Four hinges of an exoskeleton each need a cap that keeps the pivot pin in and, on three of them, carries an angle sensor. One design serves all: twelve a year.

Datum: the joint's flat face, z outward on the pin's axis.

- Pin head: 18 mm across, from z = 0.2 to 1.4. It turns under the cap and must not escape.
- Joint face: two M3 threads on a 29 mm circle.
- Rubber coupling, 7 mm across, in the pin head; it stands up to z = 6.4.
- Sensor: body 16 mm across and 9 mm long; M7 bush 5 mm long; 4 mm shaft reaching 9.5 mm from its front face; a 1.8 mm locating lug 6.9 mm off the axis; three terminals that stand 2.5 mm out of its back, where a cable up to 3 mm thick leaves. A 10 mm hexagon nut, 2 mm thick, holds it in a panel up to 1.5 mm thick.
- The shaft enters the coupling but stays clear of the pin.
- The joints are exposed and get knocked against furniture.

Sensor and pin share one axis, so the cap is a turned piece with everything on that axis. It is of 6061, worked from both sides.

The lower recess is 19 mm wide and 1.8 mm deep: the pin's head turns freely in it but can't pass the 16 mm bore above. That bore also admits a 10 mm socket for the sensor's nut.

The shaft's tip should stay 1 mm off the pin, so the sensor's face sits at z = 1.4 + 1 + 9.5 = 11.9. A panel 1.5 mm thick carries it there, with a hole for the lug so that the body can't turn.

Knocks must not reach the sensor. Its back lies at z = 20.9, but its terminals reach z = 20.9 + 2.5 = 23.4: from a wall level with its back they would stand out by 2.5 mm, and a knock could break them. The wall therefore runs on round body and terminals to z = 26, as a well 17.5 mm wide and 1.25 mm thick. Through a notch 4 mm wide and 5 mm deep, milled in its rim, the cable leaves sideways: on the notch's floor, at z = 21, a 3 mm cable lies 2 mm below the rim. The notch is on the lug's side, a quarter turn from the screws. As the cap fits either way round, the notch can be turned toward the cable's way. A 37 mm flange takes two countersunk M3 screws, whose heads lie flush.

The model, in FreeCAD:

```python
"""Potentiometer cap. Holds the pivot in; the potentiometer lies guarded in its well, terminals and all, and its cable leaves by a notch."""

import FreeCAD as App
import Part
from FreeCAD import Vector

CLEAR = {3: 3.4, 4: 4.5, 5: 5.5, 6: 6.6}
PIVOT_HEAD = (18, 1.2)
PIVOT_PLAY = 0.2
CUP_WELL = (17.5, 20)
POT_H = 9
POT_BUSH = (7, 5)
POT_SHAFT = (4, 9.5)
POT_PANEL = 1.5
POT_LUG = (6.9, 2)
COUPLING_GAP = 1
POT_CAP_D, POT_CAP_T, POT_CAP_PCD, POT_CAP_ROOM = 37, 3.5, 29, 16  # the room takes a 10 mm socket for the nut
POT_CAP_GUARD, POT_CAP_NOTCH = 5.1, (4, 5)  # the wall runs on so far past the potentiometer's back, round its terminals; width and depth of the cable's notch


def half_section(points):
    """The half section of a turned piece, from (diameter, z) points."""
    corners = [Vector(d / 2, 0, z) for d, z in points]
    return Part.Face(Part.makePolygon(corners + corners[:1]))


def turned(points):
    """A piece turned about the z axis, from (diameter, z) points."""
    return half_section(points).revolve(Vector(0, 0, 0), Vector(0, 0, 1), 360)


def drilled(places, d, depth, mouth=0):
    """Holes that go in against each place's z; mouth is the diameter of a 90 degree countersink."""
    tool = turned([(0, 0), *([(mouth, 0), (d, (d - mouth) / 2)] if mouth else [(d, 0)]), (d, -depth), (0, -depth)])
    return [tool.translated(place) for place in places]


PIVOT_TOP = PIVOT_PLAY + PIVOT_HEAD[1]
POT_STAND = PIVOT_TOP + COUPLING_GAP + POT_SHAFT[1]  # from the joint's face to the potentiometer's

(well, barrel), web, top = CUP_WELL, POT_STAND - POT_PANEL, POT_STAND + POT_H + POT_CAP_GUARD
cap = turned([(PIVOT_HEAD[0] + 1, 0), (POT_CAP_D, 0), (POT_CAP_D, POT_CAP_T), (barrel, POT_CAP_T), (barrel, top), (well, top), (well, POT_STAND), (POT_BUSH[0] + 0.2, POT_STAND),
              (POT_BUSH[0] + 0.2, web), (POT_CAP_ROOM, web), (POT_CAP_ROOM, PIVOT_TOP + 0.4), (PIVOT_HEAD[0] + 1, PIVOT_TOP + 0.4)])
cap = cap.cut(drilled([Vector(0, hand * POT_CAP_PCD / 2, POT_CAP_T) for hand in (-1, 1)], CLEAR[3], POT_CAP_T, 6.8))
cap = cap.cut(drilled([Vector(POT_LUG[0], 0, POT_STAND)], POT_LUG[1], POT_PANEL + 1))
cap = cap.cut(Part.makeBox(barrel / 2, POT_CAP_NOTCH[0], 2 * POT_CAP_NOTCH[1],
                           Vector(barrel / 4, -POT_CAP_NOTCH[0] / 2, top - POT_CAP_NOTCH[1])))  # the cable's way out

result = cap.removeSplitter()
Part.show(result)
```
